This part closes the front, top and back of a bench test fixture's housing and carries its controls. Datum: bench level, centre line, y rearward from the tooling plate's front edge; mm.

- Side wall: 350 wide, front face y -50, front corners R60; the closed housing ends at y 285. The wall's top edge lies just under a surface that starts at z 52 in front and climbs at 48° to z 110. It is joined permanently.
- Tooling plate: 350 × 285, on z 110, about 8 kg with its load. M5 screws at (±120,20), (±167,219), (120,273).
- Screw heads under the plate: M5 at (-69,65.5), (-69,91.5); M8, 13 across, at (-152,265), (-112,265).
- Three 22 mm controls at x 0 and ±115, 38 up the slope. Finished holes at least 22.3, key 3.2 wide, 24.1 overall.
- M4 studs at (-62,220), (42,220), (-110,215).
- Rear wall, reaching down to z 15: 20 mm socket at x -125, M16 gland at x -75, both z 48.

Indoors; 20 a year.

One sheet can make all three faces, which leaves no seam between them. I use 1.5 mm DC01, laser cut with two bends of 1.5 mm inside radius, then welded to the wall and powder coated. No tool has to be paid for.

The panel's ends must follow the wall's R60 corners. On a 48° slope that curve becomes an ellipse of 60 by 60/cos 48°, about 90 mm, and the laser cuts it in the flat.

Coating narrows the panel's holes. At 80 µm a face, a 22.6 hole ends at 22.44 and a 3.5 key slot at 3.34, both above their minimum.

A window of 300 × 164 with R10 corners clears the two M5 heads under the plate and leaves a broad rim to carry it. The M8 heads get 16 mm holes, 1.5 mm clear all round. The plate's five screws go into clinch nuts in 6.4 mm holes, since 1.5 mm sheet holds no useful M5 thread.

The model, in CadQuery:

```python
"""Housing deck. Button panel, top and rear wall in one sheet."""

import math
import cadquery as cq

WIDTH, DEPTH, FRONT = 350, 285, -50  # the plate's front edge is y = 0
CORNER_R = 60
FOOT_H, CREASE, TOP = 15, 52, 110  # heights over the bench
SLOPE = 48  # of the button panel
SHEET, BEND_R = 1.5, 1.5
BUTTON_X, BUTTON_UP = 115, 38  # from the middle, and up the panel from the crease
PANEL_HOLE, KEY_W, KEY_REACH = 22.6, 3.5, 24.4  # IEC 60947-5-1 mounting hole: 22.3, 3.2 and 24.1 at least once it is coated
WINDOW, WINDOW_R = (-150, 150, 32, 196), 10  # in the deck, under the plate
HEAD_HOLE = 16  # room in the deck for the column's screw heads
REAR_Z, SOCKET_X, GLAND_X, SOCKET_HOLE, GLAND_HOLE = 48, -125, -75, 20.5, 16.5  # in the rear wall
RAIL_X = -10
RAIL_Y = 220
RAIL_HOLES = 104
EARTH_STUD = (-110, 215)
CLINCH_HOLE = {4: 5.4, 5: 6.4}
CORNER_X = WIDTH / 2 - CORNER_R
SIN, COS = math.sin(math.radians(SLOPE)), math.cos(math.radians(SLOPE))
PANEL_L = (TOP - CREASE) / SIN
KNEE_Y = FRONT + PANEL_L * COS
PANEL = cq.Plane((0, FRONT, CREASE), (1, 0, 0), (0, -SIN, COS))
BUTTONS = (-BUTTON_X, 0, BUTTON_X)
STUDS = [(RAIL_X - RAIL_HOLES / 2, RAIL_Y), (RAIL_X + RAIL_HOLES / 2, RAIL_Y), EARTH_STUD]
PLATE_SCREWS = [(-120, 20), (120, 20), (-167, 219), (167, 219), (120, 273)]
COLUMN_X = -132
CELL = 40
COLUMN_Y = DEPTH - CELL / 2
CORES = [(-CELL / 2, 0), (CELL / 2, 0)]
COLUMN_SCREWS = [(COLUMN_X + x, COLUMN_Y + y) for x, y in CORES]

inner_knee = KNEE_Y + SHEET * math.tan(math.radians(SLOPE / 2))
deck = (
    cq.Workplane("YZ", origin=(-WIDTH / 2, 0, 0))
    .polyline([
        (FRONT, CREASE), (KNEE_Y, TOP), (DEPTH, TOP), (DEPTH, FOOT_H), (DEPTH - SHEET, FOOT_H),
        (DEPTH - SHEET, TOP - SHEET), (inner_knee, TOP - SHEET), (FRONT + SHEET * SIN, CREASE - SHEET * COS),
    ])
    .close()
    .extrude(WIDTH)
    .edges("|X").edges(">>Z[-2]").fillet(BEND_R)
    .edges("|X").edges(">Z").fillet(BEND_R + SHEET)
)

# the panel's ends follow the rolled corners
corner_l = CORNER_R / COS
below_panel = cq.Workplane(PANEL).workplane(offset=-20)
ends = (
    below_panel.pushPoints([(0, corner_l / 2 - 1)]).rect(WIDTH + 10, corner_l).extrude(40)
    .cut(cq.Workplane(below_panel.plane).pushPoints([(0, corner_l / 2 - 1)]).rect(2 * CORNER_X, corner_l).extrude(40))
    .cut(
        cq.Workplane(below_panel.plane)
        .pushPoints([(-CORNER_X, corner_l), (CORNER_X, corner_l)])
        .ellipse(CORNER_R, corner_l)
        .extrude(40)
    )
)
deck = deck.cut(ends)

key_l = KEY_REACH - PANEL_HOLE / 2
deck = (
    deck.copyWorkplane(cq.Workplane(PANEL))
    .pushPoints([(x, BUTTON_UP) for x in BUTTONS])
    .circle(PANEL_HOLE / 2)
    .cutBlind(-SHEET)
    .copyWorkplane(cq.Workplane(PANEL))
    .pushPoints([(x, BUTTON_UP + key_l / 2) for x in BUTTONS])
    .rect(KEY_W, key_l)
    .cutBlind(-SHEET)
)

x0, x1, y0, y1 = WINDOW
window = (
    cq.Workplane("XY", origin=((x0 + x1) / 2, (y0 + y1) / 2, TOP))
    .rect(x1 - x0, y1 - y0)
    .extrude(-SHEET)
    .edges("|Z")
    .fillet(WINDOW_R)
)
deck = deck.cut(window)

for d, points in ((CLINCH_HOLE[5], PLATE_SCREWS), (HEAD_HOLE, COLUMN_SCREWS), (4, STUDS)):
    deck = (
        deck.copyWorkplane(cq.Workplane("XY", origin=(0, 0, TOP)))
        .pushPoints(points)
        .circle(d / 2)
        .cutBlind(-SHEET)
    )

for x, d in ((SOCKET_X, SOCKET_HOLE), (GLAND_X, GLAND_HOLE)):
    deck = deck.cut(cq.Workplane("XZ", origin=(x, DEPTH, REAR_Z)).circle(d / 2).extrude(SHEET))

result = deck
```
